Pressed onto a small motor's knurled 2 mm shaft with a hand press, this gear starts the drive of a toy car made 10,000 times a year. From the motor's front face, a fixed boss ends at 1.7 mm, the shaft at 10 mm, and the nylon wheel that it drives, with 26 teeth of module 0.5 and 20°, shifted inward by 0.3 module and 13.9 mm across, at 9.1 mm centres, can float between 2.0 and 4.6 mm. The ratio is 2.6 : 1, the motor turns at 8,700 rpm unloaded at its rated 3 V and about a third faster on fresh cells, and its torque peaks at 6.6 mN·m on reversing.

A ratio of 2.6 : 1 against 26 teeth gives ten teeth. They are shifted outward by 0.3 module to reduce undercut, and reach 6.2 mm across. Acetal runs dry against nylon and moulds accurately at this size.

The toothed length is 4.5 mm for a wheel only 2 mm wide. Started 0.4 mm clear of the motor's boss, it covers nearly all of the wheel's float. At the peak the tooth force is 6.6 / 2.5 = 2.6 N, which is about 11 MPa on 2 mm of width with a form factor of 0.25.

A plain hub adds 1.5 mm, so the shaft is gripped over almost 6 mm. The gate sits on the hub's free end, away from the teeth. The bore is 1.95 mm, or 0.05 mm tight, and leaves 1.05 mm of plastic under the tooth roots and 0.91 mm at the hub's end, enough not to split over the knurl. A 0.3 mm chamfer starts it on the shaft.

CAD program (OpenSCAD, mm):

```openscad
/* Pinion. Its toothed end lies on z = 0, 2.1 mm from the motor's front face, and z points away from the motor. It is pressed on with a stepped punch, which stops on the shaft's end. The gate is on the hub's end, which runs free. */

$fn = 96;

RIB_DRAFT = 0.6;
LEAD_IN = 0.3;
PRESS_BORE = 1.95;
MODULE = 0.5;
PRESSURE_ANGLE = 20;
PINION_TEETH = 10;
SHIFT = 0.3;
THINNING = 0.03;
PINION_TIP_D = 6.2;  // long tips keep the mesh when the play is taken up
PINION_W = 4.5;
PINION_HUB_L = 1.5;
GEAR_HUB_D = 3.8;
eps = 0.01;

function deg(radians) = radians * 180 / PI;

// The arc from p through q to s in n steps, without its end point.
function arc(p, q, s, n = 12) =
    let (u = q - p, v = s - p,
         c = p + [v.y * (u * u) - u.y * (v * v), u.x * (v * v) - v.x * (u * u)] / (2 * cross(u, v)),
         a = p - c, b = s - c,
         sweep = atan2(cross(a, b), a * b))
    [for (i = [0 : n - 1])
        let (t = sweep * i / n)
        c + [a.x * cos(t) - a.y * sin(t), a.x * sin(t) + a.y * cos(t)]];

// Involute teeth, the first on +x; the pinion is shifted out.
module gear_outline(teeth) {
    alpha = PRESSURE_ANGLE;
    pitch = MODULE * teeth / 2;
    base = pitch * cos(alpha);
    root = pitch + (SHIFT - 1.25) * MODULE;
    tip = PINION_TIP_D / 2;
    mid = base + 0.4 * (tip - base);
    thick = MODULE * (PI / 2 + 2 * SHIFT * tan(alpha)) - THINNING;

    function flank(r, k, side) =
        let (a = acos(min(base / r, 1)),
             turn = 360 * k / teeth
                 + side * (deg(thick / (2 * pitch) + tan(alpha) - tan(a)) - alpha + a))
        r * [cos(turn), sin(turn)];

    polygon([for (k = [0 : teeth - 1]) each concat(
        [flank(root, k, -1)],
        arc(flank(base, k, -1), flank(mid, k, -1), flank(tip, k, -1)),
        arc(flank(tip, k, -1), flank(tip, k, 0), flank(tip, k, 1), 4),
        arc(flank(tip, k, 1), flank(mid, k, 1), flank(base, k, 1)),
        [flank(base, k, 1)],
        arc(flank(root, k, 1), flank(root, k + 0.5, 0), flank(root, k + 1, -1))
    )]);
}

difference() {
    union() {
        linear_extrude(PINION_W)
            gear_outline(PINION_TEETH);
        translate([0, 0, PINION_W])
            cylinder(h = PINION_HUB_L, r1 = GEAR_HUB_D / 2,
                     r2 = GEAR_HUB_D / 2 - PINION_HUB_L * tan(RIB_DRAFT));
    }
    translate([0, 0, -eps])
        cylinder(h = PINION_W + PINION_HUB_L + 2 * eps, d = PRESS_BORE);
    translate([0, 0, -eps])
        cylinder(h = LEAD_IN + eps, r1 = PRESS_BORE / 2 + LEAD_IN + eps, r2 = PRESS_BORE / 2);
}
```
